One screw, turned by hand through a knob, locks a fan module into its router. It must stay with the module when undone. Positions are in mm from the back of the module's front plate, forward positive.

- Chassis nut: M3 x 0.5, 4 deep, starting at 0 and going back.
- Undone, the tip may not stand out behind 0. Travel to the locked place is 4.
- Guide: a bore of 4.7 from 0 to 5.4, then a floor 1 thick with a 3.5 hole. The floor must stop the screw's forward travel.
- Knob: undone, its floor spans 14.5 to 16.7, with a 2.45 hole, countersunk 90° to 3.5 at the front. It must never turn or come off.
- Force on the knob: 50 N outward, locked or undone.
- Yearly: 4,000.

Undone, the tip sits at 0, so the screw is 16.7 mm long and its features follow from there. A collar, 4.2 mm across and 0.8 mm thick, ends 5.4 mm from the tip and meets the guide's floor. Behind it, a relief 1.2 mm wide and 2.3 mm across lets the thread run out. That leaves 3.4 mm of thread, or 3 mm beyond the chamfer, all of it in the nut when locked.

The relief is the weakest section under a locked pull: 50 N / 4.15 mm² = 12 MPa.

For the knob, the 3 mm shank steps down to a knurled 2.5 mm stem. It is pressed into the 2.45 mm hole up to the shoulder, then riveted into the countersink: the knurl stops turning, the rivet stops pulling off. Stainless 304 can be riveted and does not rust at the thread. Stem and shank are turned first, then the thread from the other end.

CAD program (CadQuery, mm):

```python
"""Thumb screw. Origin at the tip. The collar keeps it in the ferrule; its knurled stem is pressed through the knob, up to the shoulder, and riveted."""

import cadquery as cq

M3 = 3
THUMB_STROKE = 4
KNOB_L = 7.5
EDGE_BREAK = 0.4
FERRULE_L = 10.5
OVERLAP = 0.5
KNOB_POCKET = OVERLAP + THUMB_STROKE
DRIVER_DEPTH = 0.8
STEM_D = 2.5
RIVET_D = 3.5
RIVET_STOCK = 0.2
STEM_L = KNOB_L - KNOB_POCKET - DRIVER_DEPTH
COLLAR_D, COLLAR_T, GROOVE_D, GROOVE_W = 4.2, 0.8, 2.3, 1.2
COLLAR_Z = THUMB_STROKE + GROOVE_W / 2  # from the tip; done up, the collar stays clear of the chassis
SCREW_L = FERRULE_L + THUMB_STROKE + STEM_L
riveted = True

screw = cq.Workplane("XY").circle(M3 / 2).extrude(SCREW_L - STEM_L).faces("<Z").edges().chamfer(EDGE_BREAK)

collar_plane = cq.Workplane("XY", origin=(0, 0, COLLAR_Z))
screw = screw.union(collar_plane.circle(COLLAR_D / 2).extrude(COLLAR_T))
screw = screw.cut(collar_plane.circle(M3).circle(GROOVE_D / 2).extrude(-GROOVE_W))

stem_end = cq.Workplane("XY", origin=(0, 0, SCREW_L))
screw = screw.union(stem_end.circle(STEM_D / 2).extrude(-STEM_L))
if riveted:
    rivet_h = (RIVET_D - STEM_D) / 2
    rivet = cq.Solid.makeCone(STEM_D / 2, RIVET_D / 2, rivet_h, pnt=cq.Vector(0, 0, SCREW_L - rivet_h))
    screw = screw.union(cq.Workplane(obj=rivet))
else:
    screw = screw.union(stem_end.circle(STEM_D / 2).extrude(RIVET_STOCK))

result = screw
```
